- Job: the floor contact of a three-legged folding stool, one on each leg.
- Leg end: a steel bar 15 mm wide and 4 mm thick. Over its last 32 mm the upper edge is cut back at 8°, so the width falls to 10.5 mm. A 4 mm hole crosses the thickness halfway along this tongue. Its two end corners are rounded to 2 mm.
- Stance: the leg leans 40° from upright. The angle shifts slightly as joints take up play and on uneven boards.
- Load: up to 645 N, straight up from the floor.
- It must grip smooth stage floors without marking them, stay on when the leg is dragged or pulled from a bag, and go on by hand without adhesive.
- Indoor use, with damp and dirt.
- Yearly need: 150,000.

Moulded natural rubber grips the floor and can hold the leg by its own stretch. Ordinary black stock would mark the floor, so the compound must be a non-marking one, filled with silica instead of carbon black and with a non-staining antioxidant. The blind slot follows the tongue but is 0.6 mm tighter, and a sunk, tapered mouth leads the steel in. A pip 1.2 mm high on each slot wall snaps into the leg's 4 mm hole, so pulling does not rely on friction alone.

The body is turned 8° toward the floor, in line with the cut edge, and stands 32° from upright. Its sole is an arc of 49 mm radius. The floor touches it about 5 mm from its inner end, and a small change of leg angle only rolls the contact along. About 13 mm of rubber separates the steel from the sole.

The sides widen from 14 mm at the mouth to about 18 mm at the sole. Four grooves, 1.5 mm deep, ring the upper part, and a shallow panel is sunk in each side below them. The heel, the mouth's rim and the edges along both sides are rounded.

The model, in FreeCAD:

```python
"""Foot, along its own axis: x runs from the mouth to the sole, y toward the leg's upper edge."""

from math import cos, radians, sin, tan

import FreeCAD as App
import Part
from FreeCAD import Vector

BAR_W = 15  # width of the leg
LEG_T = 4
FOOT_TILT = 8  # turned toward the floor
TONGUE = 32  # of the leg in the foot
FOOT_OUT, FOOT_IN, FOOT_FLARE = 11, 10.5, 15
FOOT_T, FOOT_TAPER, FOOT_EDGE_R = 14, 2.5, 2.5
SOLE_R, SOLE_OFF, HEEL_R = 49, 14, 7
GROOVES, GROOVE_AT, GROOVE_STEP, GROOVE_W, GROOVE_DEEP = 4, 12, 5.5, 2, 1.5
PANEL_RIM, PANEL_T = 3, 14.5
FOOT_LEAD, FOOT_LEAD_ANGLE = 1, 30  # the mouth is sunk round the leg, and leads it in
FOOT_GRIP = 0.6  # the slot is this much tighter than the leg
PIP_AT, PIP_D, PIP_H = 16, 4, 1.2  # a pip on each wall of the slot snaps into a hole of the leg


def polar(r, angle, z=0):
    return Vector(r * cos(radians(angle)), r * sin(radians(angle)), z)


def polygon_face(points):
    return Part.Face(Part.makePolygon(points + points[:1]))


def foot_block(inset=0, start=0):
    flare = tan(radians(FOOT_FLARE))
    sole = Part.makeCylinder(SOLE_R - inset, 2 * FOOT_T, Vector(0, SOLE_OFF, -FOOT_T))
    outline = polygon_face([
        Vector(start, inset - FOOT_IN - start * flare, -FOOT_T),
        Vector(SOLE_R, inset - FOOT_IN - SOLE_R * flare, -FOOT_T),
        Vector(SOLE_R, FOOT_OUT - inset, -FOOT_T),
        Vector(start, FOOT_OUT - inset, -FOOT_T),
    ])
    return outline.extrude(Vector(0, 0, 2 * FOOT_T)).common(sole)


def foot_slot():
    half = (LEG_T - FOOT_GRIP) / 2
    side = BAR_W / 2
    outline = polygon_face([
        Vector(-TONGUE, -side, -half),
        Vector(TONGUE, -side, -half),
        Vector(TONGUE, side - TONGUE * tan(radians(FOOT_TILT)), -half),
        Vector(0, side, -half),
        Vector(-TONGUE, side, -half),
    ])
    tongue = outline.makeOffset2D(-FOOT_GRIP / 2).extrude(Vector(0, 0, 2 * half))
    tip_edges = [
        edge for edge in tongue.Edges
        if edge.CenterOfMass.x > TONGUE / 2 and abs(edge.CenterOfMass.z) < half / 2
    ]
    tongue = tongue.makeFillet((LEG_T - FOOT_GRIP) / 2, tip_edges)
    tongue = tongue.rotated(Vector(0, 0, 0), Vector(0, 0, 1), FOOT_TILT)

    depth = LEG_T / 2 + FOOT_LEAD
    narrowing = depth * tan(radians(FOOT_LEAD_ANGLE))
    w = (BAR_W + FOOT_LEAD) / 2
    t = LEG_T / 2 + FOOT_LEAD
    mouth = Part.makeWedge(
        -w, 0, -t, narrowing - t, narrowing - w,
        w, depth, t, t - narrowing, w - narrowing,
    ).rotated(Vector(0, 0, 0), Vector(0, 0, 1), -90)

    pip = Part.makeCone(
        (PIP_D - PIP_H) / 2,
        PIP_D / 2,
        PIP_H,
        polar(PIP_AT, FOOT_TILT / 2, half - PIP_H),
    )
    return tongue.fuse(mouth).cut(pip).cut(pip.mirror(Vector(0, 0, 0), Vector(0, 0, 1)))


def half(x):
    return FOOT_T / 2 + x * tan(radians(FOOT_TAPER))


wedge = polygon_face([
    Vector(0, -SOLE_R, -half(0)),
    Vector(SOLE_R, -SOLE_R, -half(SOLE_R)),
    Vector(SOLE_R, -SOLE_R, half(SOLE_R)),
    Vector(0, -SOLE_R, half(0)),
]).extrude(Vector(0, 2 * SOLE_R, 0))

foot = foot_block()
heel = min(foot.Edges, key=lambda edge: edge.CenterOfMass.y)
foot = foot.makeFillet(HEEL_R, [heel]).common(wedge)
foot = foot.makeFillet(FOOT_EDGE_R, [
    edge for edge in foot.Edges
    if abs(edge.CenterOfMass.z) > 1 or edge.CenterOfMass.x < 1
])

for i in range(GROOVES):
    x = GROOVE_AT + i * GROOVE_STEP
    inner = FOOT_IN + x * tan(radians(FOOT_FLARE))
    core = Part.makeBox(
        GROOVE_W,
        FOOT_OUT + inner - 2 * GROOVE_DEEP,
        2 * (half(x) - GROOVE_DEEP),
        Vector(x - GROOVE_W / 2, GROOVE_DEEP - inner, GROOVE_DEEP - half(x)),
    )
    core = core.makeFillet(FOOT_EDGE_R, [
        edge for edge in core.Edges if abs(edge.CenterOfMass.x - x) < GROOVE_W / 4
    ])
    groove = Part.makeCylinder(
        SOLE_R, GROOVE_W, Vector(x - GROOVE_W / 2, 0, 0), Vector(1, 0, 0)
    ).cut(core)
    foot = foot.cut(groove)

web = Part.makeBox(2 * SOLE_R, 2 * SOLE_R, PANEL_T, Vector(-SOLE_R, -SOLE_R, -PANEL_T / 2))
panels = foot_block(PANEL_RIM, x + GROOVE_W).cut(web)
foot = foot.cut(panels).cut(foot_slot())

result = foot.removeSplitter()
Part.show(result)
```
